A 98 g lithium-ion pack lies in a bay under a robot, closed by a screwed cover. Without something between them the pack would rattle each time the robot crosses a rug.

- Datum: the floor of a shallow recess in the cover, 28.6 x 30.6 mm with 3 mm corners and sloping sides.
- The pack's underside, flat over its middle 18.6 mm and rounded beside that, is 1.4 mm above that floor.
- Press the pack lightly against the bay's roof, and take up small differences in pack height.
- The part must stay on the cover when the battery is changed.
- Indoor use; 50,000 a year.

With only 1.4 mm between recess and pack, the part has to be soft rather than springy in shape. Foam 2 mm thick is squeezed by 0.6 mm, or 30%, under the pack's flat. That leaves it some travel both ways: it still touches a slightly thin pack and can yield further for a thick one.

The outline is 28 x 30 mm, which leaves 0.3 mm all round in the recess, so it drops in without folding at an edge. Its 3 mm corners follow the recess, which locates it by eye. Adhesive keeps it on the cover. A flat shape of constant thickness is cut from strip with a steel-rule die, and needs no mould.

CAD program (build123d, mm):

```python
"""Battery pad."""

import math
from build123d import *

RIB_DRAFT = 0.75
PAD_L, PAD_W, PAD_R, PAD_T = 28, 30, 3, 2  # soft foam, squeezed by 30%


def tan(degrees):
    return math.tan(math.radians(degrees))


def pad(x, y, foot, tip, length, width, r=0.0, draft=RIB_DRAFT, turn=0.0, mode=Mode.ADD):
    """A rib, block or pocket: length by width at its tip, wider toward its foot."""
    ends = []
    for z, more in ((foot, abs(tip - foot) * tan(draft)), (tip, 0)):
        with BuildSketch(Plane(Location((x, y, z), (0, 0, turn)))) as end:
            RectangleRounded(length + 2 * more, width + 2 * more, r + more) if r else Rectangle(length + 2 * more, width + 2 * more)
        ends.append(end.sketch)
    loft(ends, ruled=True, mode=mode) if draft else extrude(ends[0], tip - foot, mode=mode)


with BuildPart() as foam:
    pad(0, 0, 0, PAD_T, PAD_L, PAD_W, PAD_R, 0)

result = foam.part
```
